Background: an underwater robot is hoisted by rings on top of four posts. Each post is a 50 x 50 x 3 mm steel tube, welded upright in the middle of a 90 x 90 x 10 mm foot. The joint at the foot needs bracing on all four sides.

Requirements, measured from the foot's top:

- With only two of four slings taut, a ring pulls 9.3 kN up and 2.7 kN sideways, at a height of 530 mm and in any direction. The ring stands 45 mm from one of the post's centre lines and 16 mm from the other.
- M8 socket-head screws, with 13 mm heads, stand in the foot's corners, 35 mm from each centre line. A key must reach them.
- Nothing may stand out past the foot.
- 320 pieces a year, painted, under water.

If the post stood free, the side pull would bend it at the foot with 2.7 kN x 530 mm = 1.43 kN m. The tube's section modulus is about 7,900 mm³, so that is 181 MPa, right in the weld, and about 240 if the pull is diagonal. A tall, narrow gusset moves the bare tube's worst place up to 105 mm, where the moment is 1.15 kN m and the stress 145 MPa, or about 195 on the diagonal, and it widens the joint below. The upward pull adds 17 MPa to each of these stresses. As the ring stands off the post's axis, it also bends the tube by 9.3 kN x 45 mm = 0.42 kN m one way and 9.3 kN x 16 mm = 0.15 kN m the other, which is up to 68 MPa more at a corner. So the tube bears about 280 MPa at most at the gusset's top, against the 355 at which S355 yields.

The foot leaves 20 mm beside the tube, and the gusset uses 15 of it. The other 5 mm are the seat of the weld round its outer end, which would else stand out past the foot or leave a slit open to the water. The gusset tapers to 3 mm at the top, so the stiffness fades out instead of ending in a step. A 6 mm nose at the bottom keeps the outer corner from being burnt away in welding. A square inner corner would ride on the weld between tube and foot, which takes up about 4 mm each way. So it is cut off by 6 mm at 45 degrees, and clears that weld by 1.4 mm; the gusset's own welds then close the gap.

At 6 mm thick, in the middle of each side, it stands over 25 mm from the screw heads. It is cut by laser from S355 plate.

The part in FreeCAD (millimetres):

```python
"""Post gusset, lying flat: x runs outward from the tube's side, y up from the foot's top, and z is its thickness."""

import FreeCAD as App
import Part
from FreeCAD import Vector

GUSSET_W, GUSSET_H, GUSSET_T = 15, 105, 6
GUSSET_CUT = 6  # clears the weld between tube and foot

corners = [(GUSSET_CUT, 0), (GUSSET_W, 0), (GUSSET_W, 6), (3, GUSSET_H), (0, GUSSET_H), (0, GUSSET_CUT)]
points = [Vector(x, y, 0) for x, y in corners]
shape = Part.Face(Part.makePolygon(points + points[:1]))

result = shape.extrude(Vector(0, 0, GUSSET_T))
Part.show(result)
```
